- Trim frame on the roof of a pool robot, round its control window and charge-port cap.
- Datum: the highest point of its seat, a cylinder of 333 mm radius that curves lengthwise; x to the nose.
- The seat is a shallow recess, x -61 to 53 and 42.5 mm wide, with a round tail. Inside it the shell is open from x -57 to 49, 34 mm wide. Round this opening a strip of the seat 1 mm wide is sunk a further 0.6 mm.
- Under the opening's long edges, at x -10 to 10, the shell offers a ledge 3.9 mm below the datum.
- Window: 66.2 x 28.2 mm, centred at x 8.5, standing 1.2 mm above the seat's curve.
- Cap: D-shaped, 14.2 mm radius about x -40, cut straight at x -28.3.
- A lid lies 10.4 mm below the datum. On it are the window's flange, 71 x 33 mm with its top 8 mm below the datum, and at x -56.2 a 2.4 mm peg for the cap's strap, with its top 7.6 mm below.
- Fitted from outside with no visible fastener; sun, chlorine, knocks from hands. 20,000 a year.

No fastener may show, so the frame snaps in. A skirt 1.6 mm thick drops into the opening with about 0.2 mm of play and places it. The 1 mm round at its root lies in the sunk strip of the seat. On each long side a 16 mm wide barb hooks 0.5 mm under the shell's ledge. Both barbs sit at the seat's crown, and the curved seat supports the rest.

It is moulded in ASA for the sun. The plate is 3 mm thick and follows the seat's curve, so it stands above the window's 1.2 mm and takes the knocks first. Its outer edge is rounded by 1.5 mm.

The two openings copy window and cap with about half a millimetre all round, since both of those are fixed to the lid and not to the shell. The skirt stops 3 mm above the lid, which leaves 0.6 mm over the window's flange and 0.2 mm over the strap's peg.

The model, in CadQuery:

```python
"""Bezel. The brief's datum lies at x = -7, y = 0, z = 183.4 here; z points up."""

import math
import cadquery as cq

SLIM_DRAFT = 0.6  # degrees, on the openings' and the notch's sides
RIB_COVE = 1
ROOF_R, ROOF_X, ROOF_Z = 333, -7, 183.4  # the bezel's curved seat
BEZEL = (-68, 46, 21)  # tail end, nose end, half width
BEZEL_T, BEZEL_LAP, BEZEL_FOOT, BEZEL_CATCH = 3, 4, 176, 179.5
WINDOW = (-32, 35, 14.5)
PORT_X = -47
PORT_CAP_END = -35
OPENING_GAP = 0.2


def roof_arc(rise):
    """All that lies under the bezel's seat, raised by rise."""
    return (
        cq.Workplane("XZ", origin=(ROOF_X, 0, ROOF_Z - ROOF_R))
        .circle(ROOF_R + rise)
        .extrude(50, both=True)
    )


def bezel_outline(shrink, z):
    """The bezel's outline at height z, round at the tail."""
    tail, nose, half = BEZEL[0] + shrink, BEZEL[1] - shrink, BEZEL[2] - shrink
    r = max(10 - shrink, 2)
    return (
        cq.Workplane("XY", origin=(0, 0, z))
        .moveTo(tail + half, -half)
        .lineTo(nose - r, -half)
        .tangentArcPoint((nose, r - half), relative=False)
        .lineTo(nose, half - r)
        .tangentArcPoint((nose - r, half), relative=False)
        .lineTo(tail + half, half)
        .threePointArc((tail, 0), (tail + half, -half))
        .close()
    )


def skirt_root(edge):
    """Whether an edge is where the skirt meets the curved seat."""
    p = edge.positionAt(0.5)
    on_seat = abs(math.hypot(p.x - ROOF_X, p.z - (ROOF_Z - ROOF_R)) - ROOF_R) < 0.01
    return on_seat and -65 < p.x < 42.5 and abs(p.y) < 17.5


bezel = (
    bezel_outline(0, 175)
    .extrude(20, taper=1)
    .intersect(roof_arc(BEZEL_T))
    .cut(roof_arc(0))
    .faces(">Z")
    .edges()
    .fillet(1.5)
)

# skirt
skirt = (
    bezel_outline(BEZEL_LAP + 0.15, 186)
    .extrude(BEZEL_FOOT - 186, taper=1)
    .cut(bezel_outline(BEZEL_LAP + 1.75, BEZEL_FOOT).extrude(186 - BEZEL_FOOT, taper=1))
    .intersect(roof_arc(1))
)
bezel = bezel.union(skirt).edges().filter(skirt_root).fillet(RIB_COVE)

# barbs
side = BEZEL[2] - BEZEL_LAP - 0.2
barb = (
    cq.Workplane("YZ", origin=(ROOF_X - 8, 0, 0))
    .polyline([
        (side - 1, BEZEL_CATCH - 0.05),
        (side + 0.7, BEZEL_CATCH - 0.05),
        (side + 0.7, BEZEL_CATCH - 0.8),
        (side - 0.2, BEZEL_FOOT),
        (side - 1, BEZEL_FOOT),
    ])
    .close()
    .extrude(16)
)
bezel = bezel.union(barb).union(barb.mirror("XZ"))

# window and port
half = WINDOW[2] + OPENING_GAP
window = (
    cq.Workplane("XY", origin=((WINDOW[0] + WINDOW[1]) / 2, 0, 190))
    .placeSketch(
        cq.Sketch()
        .rect(WINDOW[1] - WINDOW[0] + 2 * OPENING_GAP, 2 * half)
        .vertices()
        .fillet(3 + OPENING_GAP)
    )
    .extrude(-16, taper=SLIM_DRAFT)
)
port_end = PORT_CAP_END + OPENING_GAP
port = (
    cq.Workplane("XY", origin=(0, 0, 190))
    .moveTo(PORT_X, -half)
    .lineTo(port_end, -half)
    .lineTo(port_end, half)
    .lineTo(PORT_X, half)
    .threePointArc((PORT_X - half, 0), (PORT_X, -half))
    .close()
    .extrude(-16, taper=SLIM_DRAFT)
)

# a notch at the window's nose end, which makes the opening look like a battery
notch = (
    cq.Workplane("XY", origin=(WINDOW[1] + 1.5, 0, 190))
    .rect(5, 10)
    .extrude(-13, taper=SLIM_DRAFT)
)

result = bezel.cut(window).cut(port).cut(notch)
```
